- Job: carry a robot's battery above its chassis plate, so that it can slide out rearward over the bumper.
- Battery: 130 wide, 280 long, 7 kg. Its underside must lie 56 mm above the chassis plate, which is the datum.
- Chassis plate: four M4 screws come up from below, on a 90 x 252 mm pattern centred under the battery. Nobody can reach a nut once the battery is in.
- Rear: two M4 threads for a retaining plate, 60 mm apart and 47.5 mm above the datum, in a face flush with the battery's rear end.
- Pillars leave 134 mm of width.
- Load: the battery's weight, three times over for jolts, so 210 N.
- Dry, dusty indoor air.
- 150 a year.

The battery needs a flat bench at a fixed height, with threads that stay put. One strip of 2 mm steel, laser-cut and bent four times, gives top, legs and feet without a weld.

The strip is 130 mm wide and 280 mm long over its legs, like the battery. Its feet turn inward, so nothing stands out behind the battery, and the rear leg is flush for the retaining plate.

Taken as a beam on its legs, the top sees 210 x 276 / 8 = 7,250 N mm. Its section modulus is 130 x 2² / 6 = 87 mm³, so the stress is about 84 MPa, which this steel bears.

All six fixing holes are 5.4 mm, for self-clinching M4 nuts: four in the feet and two in the rear leg. They are drilled in a jig after bending, so the bends' tolerance doesn't shift the pattern.

The model, in CadQuery:

```python
"""Battery tray. A bench that lifts the battery over the bumper; its feet are turned in.
z = 0 is the floor, 74 below the top of the chassis plate; +y is the rear, and the battery's middle is at y = 67."""

import cadquery as cq

CLINCH = {3: (4.2, 6.3, 1.5), 4: (5.4, 7.9, 2)}  # self-clinching nuts: sheet hole, body and its height
CHASSIS_T = 6
SHEET_T = 2
CHASSIS_Z = 68
CHASSIS_TOP = CHASSIS_Z + CHASSIS_T
BATTERY, BATTERY_Y, BATTERY_Z = (130, 280, 120), 67, 130  # it slides out over the bumper
TRAY_FOOT, TRAY_SCREWS = 22, (90, 252)
CATCH_SCREWS = (60, 22)
CATCH_Z = 132.5


def block(length, z0, z1):
    """A block as wide as the battery, about the battery's middle."""
    return (
        cq.Workplane("XY", origin=(0, BATTERY_Y, z0))
        .box(BATTERY[0], length, z1 - z0, centered=(True, True, False))
    )


outside = block(BATTERY[1], CHASSIS_TOP, BATTERY_Z).edges("|X").fillet(2 * SHEET_T)
inside = (
    block(BATTERY[1] - 2 * SHEET_T, CHASSIS_TOP + SHEET_T, BATTERY_Z - SHEET_T)
    .edges("|X")
    .fillet(SHEET_T)
)
between_feet = block(BATTERY[1] - SHEET_T - 2 * TRAY_FOOT, CHASSIS_TOP, CHASSIS_TOP + 2 * SHEET_T)
tray = outside.cut(inside).cut(between_feet)

# the feet's holes
tray = (
    tray.copyWorkplane(cq.Workplane("XY", origin=(0, BATTERY_Y, CHASSIS_TOP)))
    .rarray(*TRAY_SCREWS, 2, 2)
    .circle(CLINCH[4][0] / 2)
    .cutBlind(2 * SHEET_T)
)

# the lower two of the catch's holes go into the tray, the upper two into the battery
tray = (
    tray.copyWorkplane(
        cq.Workplane("XZ", origin=(0, BATTERY_Y + BATTERY[1] / 2, CATCH_Z - CATCH_SCREWS[1] / 2))
    )
    .rarray(CATCH_SCREWS[0], 1, 2, 1)
    .circle(CLINCH[4][0] / 2)
    .cutBlind(2 * SHEET_T)
)

result = tray
```
